The top strip of a cabinet's rear wall carries the mains inlet and the main switch. Datum: the strip's middle; x to the right as seen from the front, z up.

- Opening: 800 mm wide, the cabinet's full width. The cabinet's top is 106.5 mm above the datum, and the panel below ends 108.5 mm under it and must rise 3.5 mm to come off.
- Posts: M5 screws at x ±365, z −73.5 and 56.5, on spacers 18.5 mm high.
- Switch at x −190, z −13.5: 42 mm hole, four M4 on a 48 mm square.
- Inlet at x −70, z 6.5: 52 mm hole, four M4 on a 60 mm square.
- Pushing the plug in takes about 150 N.
- Earth: a 4 mm² wire from the cabinet's frame ends in an M4 ring on the panel's inner face, at x 260, z 26.5.
- The cabinet's upright corners are rounded to 10 mm.
- 40 a year.

At 40 a year a laser-cut and folded sheet is the natural choice: the holes come with the outline, and no tool is needed. I take 1.5 mm DC01, powder-coated.

The panel carries the mains, so it must be earthed, and screws that bear on powder don't do that reliably. The sheet as drawn has no earth point: before coating, an M4 earthing stud must be welded on inside at x 260, z 26.5, and its contact face masked.

The plug's push decides the shape. Between the posts the panel spans 730 mm. Flat, it would have an I of 58 mm⁴ and give way like a spring. With 20 mm flanges folded along top and bottom it has about 6,300 mm⁴, and 150 N bends it by 0.9 mm as a beam.

The two ends are folded as well, to a 10 mm outside radius, which forms the cabinet's corners. The panel is 207 mm high: that leaves it 3 mm below the cabinet's top and 5 mm above the panel below, enough for its 3.5 mm lift. Holes of 5.5 mm for M5 and 4.5 mm for M4 leave a little play for fitting.

The part in FreeCAD (millimetres):

```python
"""Mains panel. It carries the mains inlet and the main switch (the isolator).
Origin: the strip's middle, on the panel's outer face. x is the brief's x, y is up (the brief's z), and z points into the cabinet.
The heights in the list of sizes count from the floor; "down" brings them to the origin."""

import math

import FreeCAD as App
import Part
from FreeCAD import Vector


def both(u, *vs):
    """A pattern that is symmetric about the middle: -u and +u at each v."""
    return [(side * u, v) for v in vs for side in (-1, 1)]


def corners(u, v):
    return both(u, -v, v)


def around(centres, pattern):
    return [(a + u, b + v) for a, b in centres for u, v in pattern]


def span(size, middle=0):
    return middle - size / 2, middle + size / 2


WIDTH = 800
HEIGHT = 1800
SHEET = 1.5
UPPER_TOP = HEIGHT - 3
PANEL_DEPTH, CORNER_R = 20, 10
CORNER_GAP = 0.3
MAINS_BOTTOM = 1590
FRAME_X = WIDTH / 2 - PANEL_DEPTH
TUBE = 30
POST_X = FRAME_X - TUBE / 2
MAINS_SCREWS = both(POST_X, 1620, 1750)
ISOLATOR = (-190, 1680)
ISOLATOR_SCREWS = corners(24, 24)
INLET = (-70, 1700)
INLET_SCREWS = corners(30, 30)
METRIC = {3: (0.5, 3.4, 5.5, 2.5), 4: (0.7, 4.5, 7, 3), 5: (0.8, 5.5, 8.5, 4), 6: (1, 6.6, 10, 5), 8: (1.25, 9, 13, 6),
          10: (1.5, 11, 16, 8), 12: (1.75, 13.5, 18, 10), 16: (2, 17.5, 24, 14)}


def mirrored(half):
    """The corners of a symmetric outline, from those of its right half."""
    return half + [(-u, v) for u, v in reversed(half)]


def prism(points, a, b):
    """An outline in x and z, extruded along y from a to b."""
    wire = Part.makePolygon([Vector(x, a, z) for x, z in points + points[:1]])
    return Part.Face(wire).extrude(Vector(0, b - a, 0))


def hole(d, a, b, at):
    return [Part.makeCylinder(d / 2, b - a, Vector(x, y, a)) for x, y in at]


def clearance(m, a, b, at):
    return hole(METRIC[m][1], a, b, at)


def folded(w, depth, a, b, t=SHEET, r=SHEET):
    """A sheet with two flanges folded up, along y from a to b. Each bend has the inside radius r."""
    u, bend = w / 2, r + t

    def line(x1, z1, x2, z2):
        return Part.LineSegment(Vector(x1, a, z1), Vector(x2, a, z2)).toShape()

    def arc(side, radius):
        x, k = side * (u - bend), radius * math.sqrt(0.5)
        return Part.Arc(Vector(x + side * radius, a, bend), Vector(x + side * k, a, bend - k),
                        Vector(x, a, bend - radius)).toShape()

    section = Part.Wire([
        line(-u, depth, -u, bend),
        arc(-1, bend),
        line(-u + bend, 0, u - bend, 0),
        arc(1, bend),
        line(u, bend, u, depth),
        line(u, depth, u - t, depth),
        line(u - t, depth, u - t, bend),
        arc(1, r),
        line(u - bend, t, -u + bend, t),
        arc(-1, r),
        line(-u + t, bend, -u + t, depth),
        line(-u + t, depth, -u, depth),
    ])
    return Part.Face(section).extrude(Vector(0, b - a, 0))


def tray(w, h, depth, t=SHEET, side_r=None, end_depth=None):
    """A sheet with its outer face on z = 0 and four flanges folded up. Above the corner reliefs they reach out to meet."""
    side_r, end_depth, short = side_r or 2 * t, end_depth or depth, t + CORNER_GAP
    sides = folded(w, depth, *span(h - 4 * t), t, side_r - t)
    ends = folded(h, end_depth, *span(w - 2 * side_r), t, t).rotated(Vector(0, 0, 0), Vector(0, 0, 1), 90)
    pieces = [ends]
    for x in span(w - t):
        pieces.append(Part.makeBox(t, h - 2 * short, depth - side_r - t,
                                   Vector(x - t / 2, -h / 2 + short, side_r + t)))
    end = mirrored([(w / 2 - side_r, 3 * t), (w / 2 - short, side_r + t), (w / 2 - short, end_depth)])
    for y in span(h - t):
        pieces.append(prism(end, *span(t, y)))
    return sides.multiFuse(pieces).removeSplitter()


down = [(0, -(MAINS_BOTTOM + UPPER_TOP) / 2)]
part = tray(WIDTH, UPPER_TOP - MAINS_BOTTOM, PANEL_DEPTH, side_r=CORNER_R)
holes = clearance(5, 0, SHEET, around(down, MAINS_SCREWS))
holes += clearance(4, 0, SHEET, around(down, around([ISOLATOR], ISOLATOR_SCREWS) + around([INLET], INLET_SCREWS)))
for d, place in ((42, ISOLATOR), (52, INLET)):
    holes += hole(d, 0, SHEET, around(down, [place]))

result = part.cut(holes)
Part.show(result)
```
